This plate joins a left and a right landing leg to the underside of a drone. Datum: its middle, x across the aircraft, y along it.
- Above: a flat circuit board. M3 screws from below at (±50, 9) and (±56, -9); nothing may stand proud of the top face.
- Below: each leg has two M3 threads, at x = 17 and 60 on its side, y = 0.
- The skid lies at x = 147. In a level landing each leg pushes up with 37 N there; if one skid touches first, with 75 N.
- Every gram counts against flight time.
- Outdoor use, damp grass.
- 20,000 a year.

The leg is a long lever, so the plate works in bending. With one skid down, the far screws react 75 x (147 - 53) / 106 = 66 N. At the inner leg screw, 70 mm from them, that makes 4.7 N m. The section there, less its countersink, has a modulus of about 20 mm³ at 3 mm thickness, so the stress is some 230 MPa. 6061-T6 yields near 275, which holds; 5052-H32 would not.

At this volume the outline, holes and windows are pierced and blanked, then the leg holes are drilled and countersunk in a jig. The countersinks let the heads lie under the board.

The plate is 134 x 28 mm at its ends, where the screws need the width, and waisted to 19 mm in the middle. Two tapered windows between the inner and outer leg screws take out more weight, where the moment has begun to fall. Anodising protects it in wet grass.

CAD program (OpenSCAD, mm):

```openscad
// Gear plate.

$fn = 96;
eps = 0.01;

m3_clear = 3.4;
gear_plate_l = 134;
gear_plate_w = 28;
gear_waist_w = 19;
gear_plate_t = 3;
gear_waist_x = 20;
gear_head_x = 47;
gear_window = [[25, 3, 2.5], [45, 6.5, 4]];
gear_bolts = [[-50, 9], [50, 9], [-56, -9], [56, -9]];
sunk_head = 2.24;  // ISO 10642: the head in diameters of the thread
sunk_below = 0.1;
leg_screws_x = [17, 60];

function unit(v) = v / norm(v);

// The points of an outline from corners [x, y, radius].
function outline(corners) =
    let (n = len(corners), points = [for (c = corners) [c[0], c[1]]])
    [for (k = [0 : n - 1])
        let (
            here = points[k],
            radius = corners[k][2],
            back = unit(points[(k + n - 1) % n] - here),
            on = unit(points[(k + 1) % n] - here),
            half = acos(back * on) / 2,
            centre = here + unit(back + on) * radius / sin(half),
            start = here + back * radius / tan(half) - centre,
            from = atan2(start[1], start[0]),
            turn = sign(cross(-back, on)) * (180 - 2 * half),
            steps = ceil($fn * abs(turn) / 360)
        )
        for (i = [0 : steps])
            let (a = from + turn * i / steps)
            centre + radius * [cos(a), sin(a)]
    ];

function about_x(half) = concat(
    half, [for (k = [len(half) - 1 : -1 : 0]) [half[k][0], -half[k][1], half[k][2]]]);

function about_y(half) = concat(
    half, [for (k = [len(half) - 1 : -1 : 0]) [-half[k][0], half[k][1], half[k][2]]]);

gear_plate_corners = about_y(about_x([
    [gear_waist_x, -gear_waist_w / 2, 20],
    [gear_head_x, -gear_plate_w / 2, 10],
    [gear_plate_l / 2, -gear_plate_w / 2, 9]
]));

module flat_blank() {
    difference() {
        polygon(outline(gear_plate_corners));
        for (p = gear_bolts)
            translate(p) circle(d = m3_clear);
        for (s = [-1, 1])
            polygon(outline(about_x([for (c = gear_window) [s * c[0], c[1], c[2]]])));
    }
}

function countersink(thread) = sunk_head * thread + 2 * sunk_below;

// A through hole with a 90 degree countersink, its top at z = 0.
module countersunk_hole(d, head_d, depth) {
    sink = (head_d - d) / 2;
    translate([0, 0, -depth - eps])
        cylinder(h = depth + 2 * eps, d = d);
    translate([0, 0, -sink])
        cylinder(h = sink + eps, r1 = d / 2, r2 = head_d / 2 + eps);
}

difference() {
    linear_extrude(gear_plate_t) flat_blank();
    for (x = leg_screws_x, s = [-1, 1])
        translate([s * x, 0, gear_plate_t])
            countersunk_hole(m3_clear, countersink(3), gear_plate_t);
}
```
